This cross wall of a tote shuttle carries a telescopic arm on its bay side and electrics on the other. Datum: shuttle's centre x 0, rail top z 0; mm.
- Stands between side frames 592 apart: M5 at z 35, 125, 160, 5 mm dowels at z 70, 185.
- Floor below at z 20: M5 at x ±100.
- Arm plate: M4 at (±225, 190), (±275, 190), (±275, 150); 5 mm dowels at (±200, 194).
- Belt idlers on M8 studs at z 71.7: one fixed at x 180, one at x -248 that slides 3 outward and 9 inward and takes up to 1,500 N, 20.5 off the wall.
- Belt guide: M5 at x -160, -30, 100, z 81.5.
- Cable trunking 110 x 18 on the floor, x -275 to -165.
- 14 mm cable bushes at (-262, 118), (262, 136).
- Electrics: M5 at x -240/86, z 110; M4 at x -160/60, z 186 and (234, 80); M3 at x 99/170/241, z 130/158.
- 300 needed yearly.

Nearly everything here is a hole in a flat wall, so I cut it from 6061 plate by laser. The router adds the face holes, and a jig guides the edge holes.

The side frames and floor screw into its edges. At 10 mm, an M5 thread keeps 2.5 mm of metal on each side. The same thickness backs the sliding idler, whose pull makes 1,500 × 20.5 = 31 N m.

That idler gets a slot 8.4 mm wide with 12 mm between its end centres, for tensioning and for freeing the belt. The fixed one gets an 8.1 mm hole. The arm plate is placed by a reamed hole at x 200 and a level slot at x -200, so the wall sets its height and angle without fighting the dowels' spacing. Its screws are countersunk from the electrics' side. A notch in the lower edge lets the trunking through. In a notch of 110 x 18, its own size, a slightly full trunking would jam or hold the floor off, so I cut 111 x 18.5: x -275.5 to -164.5, up to z 38.5.

The model, in CadQuery:

```python
"""Rear bulkhead."""

import math
import cadquery as cq

SIDES = (1, -1)
PITCH = {2: 0.4, 3: 0.5, 4: 0.7, 5: 0.8, 6: 1, 8: 1.25}
CLEAR = {2: 2.4, 3: 3.4, 4: 4.5, 5: 5.5, 6: 6.6, 8: 9}
SINK = 2.24  # ISO 10642 head, in diameters
WHEEL_D = 160
AXLE_Z = WHEEL_D / 2
PLATE = 10
FRAME_X = 296
FRAME_Z = 20
BULK_TOP = 200
BULK_SCREW_Z, BULK_DOWEL_Z = (35, 125, 160), (70, 185)  # the screws' heads stand 5 outside the tyres
DOWEL_SLOT = (2, 5.05)  # run and width: of two dowels that locate a plate, the second stands in a slot that points at the first
CROSS_Z = 17.5
TRUNKING_X = (-275, -218, -165)
TRUNKING_H = 18
TRUNKING_PLAY = 0.5  # at each side of the trunking and above it
FLOOR_SCREW_X = 100
DECK_Z = 81
DECK_T = 1.5
DECK_UNDER = DECK_Z - DECK_T
LOOP_TEETH = 16
IDLER_TEETH = 12
LOOP_PITCH = 10
LOOP_LENGTH = 1110
LOOP_R, IDLER_R = (teeth * LOOP_PITCH / math.tau for teeth in (LOOP_TEETH, IDLER_TEETH))
LOOP_TOOTH = (2.5, 7.3, 5)
LOOP_WEB = (0.83, 1.1)
SHAFT_X = 235
SHAFT_Z = (CROSS_Z + DECK_UNDER) / 2
LOOP_GUIDE_X = -30
LOOP_GUIDE_Z = (76, 87.3, 91.5)
LOOP_GUIDE_SCREWS = [(k * 130, 81.5) for k in (-1, 0, 1)]
IDLER_X, IDLER_Z = 180, LOOP_GUIDE_Z[1] + 0.2 + LOOP_TOOTH[0] + LOOP_WEB[0] - IDLER_R
IDLER_SLOT = (-3, 9)
FIXED_SCREWS = [(s * x, z) for s in SIDES for x, z in ((225, 190), (275, 190), (275, 150))]  # clear of the controls and the travel motor
FIXED_DOWELS = [(s * 200, 194) for s in SIDES]
BELT_LEVELS = ((1, 118), (-1, 136))  # each doubling belt: the end that its pulley is at, and its height
LEAD_X = 262
LEAD_BORE = 12
IO_BOARD_AT = (170, 144)
IO_BOARD_HOLES = [(x, t * 14) for x in (-71, 0, 71) for t in SIDES]
DIN_Z = 110
DIN_SCREW_X = (-240, 86)
DUCT_Z = 186
DUCT_SCREW_X = (-160, 60)
ENCODER_SCREW = (234, AXLE_Z)


def belt_runs(wheels):
    """A belt round wheels (x, y, pitch radius) that stand counter-clockwise.
    For each straight run: the wheel that it leaves, the one that it reaches, its outward direction, its length, and the angle then wrapped."""
    pairs = list(zip(wheels, [*wheels[1:], wheels[0]]))
    spans = [math.dist(a[:2], b[:2]) for a, b in pairs]
    outward = [math.atan2(b[1] - a[1], b[0] - a[0]) - math.acos((a[2] - b[2]) / span) for (a, b), span in zip(pairs, spans)]
    return [(a, b, way, math.sqrt(span ** 2 - (a[2] - b[2]) ** 2), (after - way) % math.tau)
            for (a, b), span, way, after in zip(pairs, spans, outward, [*outward[1:], outward[0]])]


def belt_length(wheels):
    return sum(run + wrap * b[2] for _, b, _, run, wrap in belt_runs(wheels))


def loop_wheels():
    """Near idler, far idler and pulley in (x, z). The far idler stands where the loop is taut."""
    wheels = [(IDLER_X, IDLER_Z, IDLER_R), (-IDLER_X, IDLER_Z, IDLER_R), (SHAFT_X, SHAFT_Z, LOOP_R)]
    for _ in range(4):
        wheels[1] = (wheels[1][0] - (LOOP_LENGTH - belt_length(wheels)) / 2, IDLER_Z, IDLER_R)
    return wheels


LOOP_WHEELS = loop_wheels()
FAR_IDLER_X = LOOP_WHEELS[1][0]
LEAD_HOLES, LEAD_BUSH_D = [(-s * LEAD_X, z) for s, z in BELT_LEVELS], LEAD_BORE + 2


def turned(profile):
    """The solid of a profile of (r, z) about z."""
    return cq.Workplane("XZ").polyline(profile).close().revolve(360, (0, 0, 0), (0, 1, 0))


def tapped(size, depth):
    """A blind tapped hole, up from the origin."""
    core, drill_depth = (size - PITCH[size]) / 2, depth + 2 * PITCH[size]
    return turned([(0, 0), (size / 2, 0), (size / 2, depth), (core, depth), (core, drill_depth), (0, drill_depth + 0.6 * core)])


def reamed(d, depth):
    """A blind reamed hole, up from the origin."""
    return turned([(0, 0), (d / 2, 0), (d / 2, depth), (0, depth + 0.6 * (d - 0.2) / 2)])


# A plate between the side frames in (x, z), with a notch for the trunking
left, right, top = TRUNKING_X[0] - TRUNKING_PLAY, TRUNKING_X[2] + TRUNKING_PLAY, FRAME_Z + TRUNKING_H + TRUNKING_PLAY
part = (
    cq.Workplane("XZ")
    .polyline([(-FRAME_X, FRAME_Z), (left, FRAME_Z), (left, top), (right, top), (right, FRAME_Z),
               (FRAME_X, FRAME_Z), (FRAME_X, BULK_TOP), (-FRAME_X, BULK_TOP)])
    .close()
    .extrude(-PLATE)
    .edges("|Y").fillet(1)
)

# The slots of the far idler's axle and of the fixed plate's second dowel
part = (
    part.copyWorkplane(cq.Workplane("XZ"))
    .pushPoints([(FAR_IDLER_X + sum(IDLER_SLOT) / 2, IDLER_Z)])
    .slot2D(IDLER_SLOT[1] - IDLER_SLOT[0] + 8.4, 8.4)
    .cutThruAll()
    .copyWorkplane(cq.Workplane("XZ"))
    .pushPoints([FIXED_DOWELS[1]])
    .slot2D(sum(DOWEL_SLOT), DOWEL_SLOT[1])
    .cutThruAll()
)

# Through holes: diameter and places in (x, z)
for d, places in (
    (5.02, [FIXED_DOWELS[0]]),
    (CLEAR[5], [(LOOP_GUIDE_X + x, z) for x, z in LOOP_GUIDE_SCREWS]),
    (3, [(IO_BOARD_AT[0] + x, IO_BOARD_AT[1] + z) for x, z in IO_BOARD_HOLES]),
    (4, [(x, DUCT_Z) for x in DUCT_SCREW_X] + [ENCODER_SCREW]),
    (LEAD_BUSH_D, LEAD_HOLES),
    (8.1, [(IDLER_X, IDLER_Z)]),
    (5, [(x, DIN_Z) for x in DIN_SCREW_X]),
):
    part = part.copyWorkplane(cq.Workplane("XZ")).pushPoints(places).hole(d)

# The fixed plate's screws, sunk from the rear; this plane's own x and y are the product's z and x
part = (
    part.copyWorkplane(cq.Workplane("ZX", origin=(0, PLATE, 0)))
    .pushPoints([(z, x) for x, z in FIXED_SCREWS])
    .cskHole(CLEAR[4], round(SINK * 4, 2), 90)
)

# Blind holes in the ends and in the lower edge
screw, dowel = tapped(5, 12), reamed(5, 11)
for s in SIDES:
    for tool, heights in ((screw, BULK_SCREW_Z), (dowel, BULK_DOWEL_Z)):
        inward = tool.rotate((0, 0, 0), (0, 1, 0), -90 * s)
        for z in heights:
            part = part.cut(inward.translate((s * FRAME_X, PLATE / 2, z)))
    part = part.cut(screw.translate((s * FLOOR_SCREW_X, PLATE / 2, FRAME_Z)))

result = part
```
